Please design the fixed anchor for a door stay. The AGV's nose and tail doors swing to 100 degrees, and a flat slotted stay then stops them. One end of the stay turns on a shoulder screw in this anchor.

Datum is the outer face of the steel bulkhead behind the door, and the floor. The stay's pivot is vertical, 12 mm out from that face. The stay slides on a level surface 279 mm above the floor. It is 20 mm wide and 3 mm thick, and its end is rounded about the pivot. The shoulder screw comes from above and has 9 mm of M6 thread below its shoulder.

Someone leaning on the open door with 100 N at its edge pulls the stay with about 650 N, level, 1.5 mm above that surface. Two per vehicle, 600 a year. The frame is welded and coated afterwards.

A 650 N pull only 12 mm from the wall needs little steel, so the screw decides the size. Its 9 mm of thread fits fully in a 10 mm plate, tapped M6 right through.

The lug is a 24 x 24 mm square of S235, laser-cut, with the hole in the middle, 12 mm from the edge that is welded to the bulkhead. The two free corners are rounded to 6 mm.

The outward part of the pull is about 520 N, 6.5 mm above the plate's middle: 3.4 N·m on a 24 x 10 root, or 8 MPa, and about 16 MPa with the sideways and direct pull added. The weld runs along the underside and the two sides only, 44 mm in all, which is ample for that. It must stay below the top face: the stay's end turns 2 mm from the bulkhead, and would foul a bead along the top edge.

The plate's top face is the surface that the stay slides on, so no washer or spacer is needed beneath it. Laser cutting gives the outline, and drilling and tapping finish it.

The model, in CadQuery:

```python
"""Stay lug. The origin is on the pivot's axis, in the plate's underside, 269 mm above the floor; the bulkhead's outer face is at y = 12.
STAY_PIVOT and BULK_Y are measured from the vehicle's middle."""

import cadquery as cq

STAY_PIVOT = (-230, -313)
STAY_PAD_W = 24
STAY_LUG_T = 10
WEB_Y = 296
BULK_T = 5
BULK_Y = WEB_Y + BULK_T

wall, half = -BULK_Y - STAY_PIVOT[1], STAY_PAD_W / 2

result = (
    cq.Workplane("XY")
    .polyline([(-half, -half), (half, -half), (half, wall), (-half, wall)])
    .close()
    .extrude(STAY_LUG_T)
    .edges("|Z and <Y")
    .fillet(6)
    .cut(cq.Workplane("XY").circle(6 / 2).extrude(STAY_LUG_T))
)
```
